A 500 mL glass separating funnel has to stand upright in a 25 mm thick PP shelf, in a hole 100 mm across that opens to the front through a 32 mm slot. Taking the shelf's top as zero, the funnel's 34° cone is 95.2 mm across at +7 mm, where the bulb begins to round, and 75.6 mm at −25 mm; a smaller funnel with the same cone but an 80 mm bulb should also find a seat, and the 9 mm stem must pass out to the front. Each place carries about 17 N and is wetted by water and solvent, neighbouring places are 130 mm apart, and the yearly need is 720.

Glass wants a matching cone, not an edge, so the bore follows the funnel's 34° over the full 32 mm from the flange's top to the shelf's underside. It ends at 75.6 mm, just under the small funnel's bulb. That funnel rests on only the last few millimetres, which needs a trial.

The ring is turned from hollow PP rod, which wastes less than solid bar and welds to the shelf. A 99.8 mm collar centres it in the hole, with a 1 mm lead-in. A 118 mm flange, 7 mm high, takes the weight, and leaves 12 mm to the next ring. Its upper edge is rounded to 3 mm.

A 32 mm slot milled from the centre to the front lines up with the shelf's, so the stem can leave that way.

The part in CadQuery (millimetres):

```python
"""Seat ring. Its bore has the funnel's cone; the slot lets the stem pass."""

import math
import cadquery as cq

LEAD_IN = 1
SHELF_T = 25
SHELF_TOP = 533
SEAT_D, SLOT_W = 100, 32
RING_D, RING_H, RING_EDGE, RING_PLAY = 118, 7, 3, 0.2
RING_COLLAR = SHELF_T  # the cone runs on through the shelf, and so seats the 250 mL funnel too
CONE_Z = 404
CONE_R = 6
CONE_ANGLE = 17


def cone_r(z):
    """Outer radius of the funnel's cone."""
    return CONE_R + (z - CONE_Z) * math.tan(math.radians(CONE_ANGLE))


collar = (SEAT_D - RING_PLAY) / 2
ring = (
    cq.Workplane("XZ")
    .polyline([
        (cone_r(SHELF_TOP - RING_COLLAR), -RING_COLLAR),
        (collar - LEAD_IN, -RING_COLLAR),
        (collar, LEAD_IN - RING_COLLAR),
        (collar, 0),
        (RING_D / 2, 0),
        (RING_D / 2, RING_H),
        (cone_r(SHELF_TOP + RING_H), RING_H),
    ])
    .close()
    .revolve(360, (0, 0, 0), (0, 1, 0))
    .faces(">Z")
    .edges(cq.selectors.RadiusNthSelector(-1))
    .fillet(RING_EDGE)
)
slot = cq.Workplane("XZ").rect(SLOT_W, RING_D).extrude(RING_D)

result = ring.cut(slot)
```
